On the 2.3 mm steel shaft of a small DC motor sits the first gear of a reduction box. It turns at up to 9,750 rpm and passes up to 0.035 N m when the output is stalled. Measured from the motor's front face, it drives a steel wheel lying from 3.6 to 6.1 mm, on a centre distance of 9 mm: 24 teeth, module 0.5, pressure angle 20 degrees, profile shift -0.3. The shaft ends at 6.35 mm, and another wheel sweeps across at 6.9 mm. The box is greased and closed. Annual quantity is 6,000.

A 9 mm centre distance at module 0.5 needs 36 teeth in all, which leaves 12 here. Twelve teeth would be undercut, so they get a profile shift of +0.3, equal and opposite to the wheel's, and the distance stays standard.

Tooth force is only 35 / 3 = 12 N, so free-cutting brass will do. It is turned and reamed in one holding, then hobbed on its bore to keep the teeth true to the shaft.

The face is 3 mm wide. Flush with the shaft's end, it overlaps the 2.5 mm wheel by 0.25 mm each side and passes 0.55 mm under the next one. The bore is 2.28 mm, a 0.02 mm press. That is 0.9% of the diameter, so the brass yields a little at the bore; the grip that remains is to be tested.

The part in CadQuery (millimetres):

```python
"""Motor pinion. Its end toward the motor is on z = 0, which lies 3.35 mm out from the motor's front face."""

from math import acos, cos, degrees, pi, radians, sin, tan
import cadquery as cq

MODULE, PRESSURE_ANGLE, SHIFT, THINNING = 0.5, 20, 0.3, 0.04
PINION_TEETH = 12
MOTOR_PINION_W, PINION_BORE = 3, 2.28  # pressed on the motor shaft


def polar(radius, angle):
    return radius * cos(radians(angle)), radius * sin(radians(angle))


def tip_radius(count, shift):
    return MODULE * (count / 2 + 1 + shift)


def teeth(count, shift):
    """Outline of an involute spur gear with a tooth on +x."""
    alpha, pitch = radians(PRESSURE_ANGLE), MODULE * count / 2
    base, tip = pitch * cos(alpha), tip_radius(count, shift)
    root = tip - 2.25 * MODULE
    thick = MODULE * (pi / 2 + 2 * shift * tan(alpha)) - THINNING
    involute = lambda a: tan(a) - a
    half = lambda r: degrees(thick / (2 * pitch) + involute(alpha) - involute(acos(min(base / r, 1))))
    radii = [base + (tip - base) * (k / 4) ** 1.5 for k in range(5)]
    outline = cq.Workplane("XY").moveTo(*polar(root, -half(base)))
    for mid in [360 * k / count for k in range(count)]:
        rising = [polar(r, mid - half(r)) for r in radii]
        falling = [polar(r, mid + half(r)) for r in reversed(radii)]
        outline = (
            outline.lineTo(*rising[0])
            .spline(rising[1:], includeCurrent=True)
            .threePointArc(polar(tip, mid), falling[0])
            .spline(falling[1:], includeCurrent=True)
            .lineTo(*polar(root, mid + half(base)))
            .threePointArc(polar(root, mid + 180 / count), polar(root, mid + 360 / count - half(base)))
        )
    return outline.close()


gear = (
    teeth(PINION_TEETH, SHIFT)
    .extrude(MOTOR_PINION_W)
    .faces(">Z")
    .workplane(origin=(0, 0, MOTOR_PINION_W))
    .hole(PINION_BORE)
)

result = gear
```
